The back of a robot's hip drive sticks out behind the leg, where people see it and things knock against it. It needs a cover.

Requirements, measured from the drive's back face:
- The drive is a cylinder 120 mm across and 58 mm long, with a 1.5 mm chamfer round its back edge.
- Four M3 threads, 9 mm deep, lie on a 109 mm circle at 45° to the drive's cross axes. They start 7 mm below the back face, under clearance holes.
- The cover must hide the back and at least the rear 30 mm of the side, and leave the front 15 mm free for the bracket.
- It moves with the drive and carries no load but knocks.
- It must come off with a hand tool for service.
- Dry indoor use, painted to match the other covers; 120 a year.

A plain cup does this. At 120 a year a mould isn't worth making, so it is laser-sintered in PA12 and painted; the nylon gives under a knock instead of cracking.

The bore is 120.4 mm, 0.2 mm clear all round, and its inside corner follows the drive's chamfer. The side wall is 1.8 mm and the back 2 mm. The cup reaches 34 mm along the drive and leaves 24 mm free at the front.

Four 3.4 mm holes take M3 x 16 button screws. Past the 2 mm back and the 7 mm of clearance hole, they engage 7 mm of thread. The outer edge is rounded at 4 mm. That leaves the back flat out to 116 mm across, just enough for the screw heads, which reach 114.7 mm.

The model, in build123d:

```python
"""Hip cap."""

import math
from collections import namedtuple
from functools import cache
from build123d import *

Thread = namedtuple("Thread", "pitch clear head sink")  # sink: the counterbore's diameter
THREAD = {2: Thread(0.4, 2.4, 3.8, 4.4), 2.5: Thread(0.45, 2.9, 4.5, 5.2), 3: Thread(0.5, 3.4, 5.5, 6.2), 4: Thread(0.7, 4.5, 7, 7.8),
          5: Thread(0.8, 5.5, 8.5, 9.3), 6: Thread(1, 6.6, 10, 10.8), 8: Thread(1.25, 9, 13, 14), 10: Thread(1.5, 11, 16, 17)}
ADD = Mode.ADD
CUT = Mode.SUBTRACT
FAR = 700  # beyond any piece


def sin(degrees):
    return math.sin(math.radians(degrees))


def cos(degrees):
    return math.cos(math.radians(degrees))


def polar(radius, angle, about=(0, 0)):
    return about[0] + radius * cos(angle), about[1] + radius * sin(angle)


def circle_of(diameter, count, first=0):
    return [polar(diameter / 2, first + 360 * k / count) for k in range(count)]


def outline(corners):
    """A face through corners (u, v) or (u, v, radius)."""
    points, runs = [Vector(c[0], c[1]) for c in corners], []
    for k, here in enumerate(points):
        radius = corners[k][2] if len(corners[k]) > 2 else 0
        back, on = (points[k - 1] - here).normalized(), (points[(k + 1) % len(points)] - here).normalized()
        half = back.get_angle(on) / 2
        reach = radius * cos(half) / sin(half)
        runs.append((here + back * reach, here + (back + on).normalized() * (radius / sin(half) - radius), here + on * reach) if radius else (here,))
    return _face(runs)


def _face(runs):
    edges = []
    for run, following in zip(runs, [*runs[1:], runs[0]]):
        if len(run) == 3:
            edges.append(Edge.make_three_point_arc(*run))
        if (following[0] - run[-1]).length > 1e-6:
            edges.append(Edge.make_line(run[-1], following[0]))
    return Face(Wire(edges))


def disc(diameter, at=(0, 0)):
    return Face(Wire.make_circle(diameter / 2, Plane((*at, 0))))


ACROSS = {"x": Plane.YZ, "y": Plane.XZ, "z": Plane.XY}
ALONG = {"x": Vector(1, 0, 0), "y": Vector(0, 1, 0), "z": Vector(0, 0, 1)}


def laid(axis, shape, level):
    return Pos(ALONG[axis] * level) * (ACROSS[axis].location * shape)


def prism(axis, face, start=-FAR, end=FAR):
    return Solid.extrude(laid(axis, face, start), ALONG[axis] * (end - start))


def pad(axis, faces, start=-FAR, end=FAR, mode=ADD):
    """Extrudes one sketch or several between two levels of an axis."""
    add([prism(axis, face, start, end) for face in (faces if isinstance(faces, list) else [faces])], mode=mode)


def pocket(axis, faces, start=-FAR, end=FAR):
    pad(axis, faces, start, end, CUT)


def spun(corners, axis="z"):
    """A profile (radius, height) revolved about an axis."""
    solid = Solid.revolve(Plane.XZ.location * outline(corners), 360, Axis.Z)
    return {"x": Rot(0, 90, 0), "y": Rot(-90, 0, 0), "z": Rot(0, 0, 0)}[axis] * solid


Bearing = namedtuple("Bearing", "bore inner outer outside width")
BEARINGS = {"6704": Bearing(20, 23.2, 23.7, 27, 4), "6802": Bearing(15, 17.9, 18.4, 24, 5), "6902": Bearing(15, 19.2, 19.7, 28, 7), "NA4904": Bearing(20, 25, 25.5, 37, 17)}
IDLER_BEARING, ROTOR_BEARING, KNEE_BEARING = (BEARINGS[number] for number in ("6802", "6704", "NA4904"))


class Drive(namedtuple("Drive", "name case housing plate face bearing reducer stator rotor board mount out pilot dowel rear leads pole_pairs")):
    """bearing: bore, outside, width; reducer: outside, width; rotor: outside, seat; mount, out, rear: thread, circle, count; leads: circle and size of their holes."""
    back = property(lambda d: -d.housing - CAP)
    bearing_z = property(lambda d: PILOT_RISE - d.bearing[2])
    boss_top = property(lambda d: d.bearing_z + BOSS)
    reducer_top = property(lambda d: d.bearing_z - 1)
    thread_end = property(lambda d: d.reducer_top - CARRIER)
    web_top = property(lambda d: d.reducer_top - d.reducer[1])
    ring_z = property(lambda d: d.web_top - 1)
    ring_bore = property(lambda d: d.reducer[0] - 7)
    web_bottom = property(lambda d: d.web_top - WEB)
    hub_end = property(lambda d: d.web_top - 2 * ROTOR_BEARING.width - 1.5)
    board_z = property(lambda d: BOARD_RECESS - d.housing)
    motor_top = property(lambda d: d.web_bottom - 1)
    motor_bottom = property(lambda d: d.board_z + 2.4)
    rotor_end = property(lambda d: d.board_z + ROTOR_RING_GAP + MAGNET_RING)
    output_ring_z = property(lambda d: d.board_z + OUTPUT_RING_GAP)
    switch_row = property(lambda d: d.leads[0] / 2 - 10)
    window_y = property(lambda d: max(d.board / 2 - 22, 11))
    mount_spots = property(lambda d: circle_of(d.mount[1], d.mount[2], 180 / d.mount[2]))
    pin_spots = property(lambda d: circle_of(d.mount[1], 2))
    out_spots = property(lambda d: circle_of(d.out[1], d.out[2], 180 / d.out[2]))
    dowel_spots = property(lambda d: circle_of(d.out[1], 2))
    lead_spots = property(lambda d: circle_of(d.leads[0], 4, 90)[1:])
    cap_spots = property(lambda d: circle_of(d.rear[1], 3) if d.mount[2] == 6 else circle_of(d.rear[1], 4)[:3])
    link_spots = property(lambda d: circle_of(d.rear[1], d.rear[2], 45))
    rear_pin_spots = property(lambda d: circle_of(d.rear[1], 2, REAR_PIN_ANGLE[d.name]))
    ear_spots = property(lambda d: [polar(d.board / 2 + EAR_REACH, angle) for angle in EAR_ANGLES])
    board_place = property(lambda d: Pos(0, 0, d.board_z) * Rot(0, 180, 0))


CAP = 7
WEB = 3
PILOT_RISE = 1.5
BOSS = 4
CARRIER = 5
L = Drive("L", 120, 51, 8, 9, (80, 96, 8), (98, 20), 98, (76, 70), 102, (6, 108, 6), (6, 60, 6), 30, 6, (3, 109, 4), (86, 3), 14)
REAR_PIN_ANGLE = {"S": 34, "M": 57}
BOARD_RECESS = 1.8
EAR_REACH = 2.5
EAR_ANGLES = (11, 169, 281)
MAGNET_RING = 1.5
ROTOR_RING_GAP = 2
OUTPUT_RING_GAP = 1.3
HIP_CAP_DEPTH, HIP_CAP_WALL = 36, 2


@cache
def make_hip_cap():
    """Drawn about the drive's axis: z = 0 is the drive's front face, its back face lies at z = -58, and the cup opens toward +z."""
    r, back, rim = L.case / 2 + 0.2, L.back, L.back + HIP_CAP_DEPTH - HIP_CAP_WALL
    with BuildPart() as cap:
        add(spun([(0, back), (r - 1.5, back), (r, back + 1.5), (r, rim), (r + 1.8, rim), (r + 1.8, back - HIP_CAP_WALL, 4), (0, back - HIP_CAP_WALL)]))
        pocket("z", [disc(THREAD[3].clear, spot) for spot in L.link_spots], -FAR, back + 1)
    return cap.part


result = make_hip_cap()
```
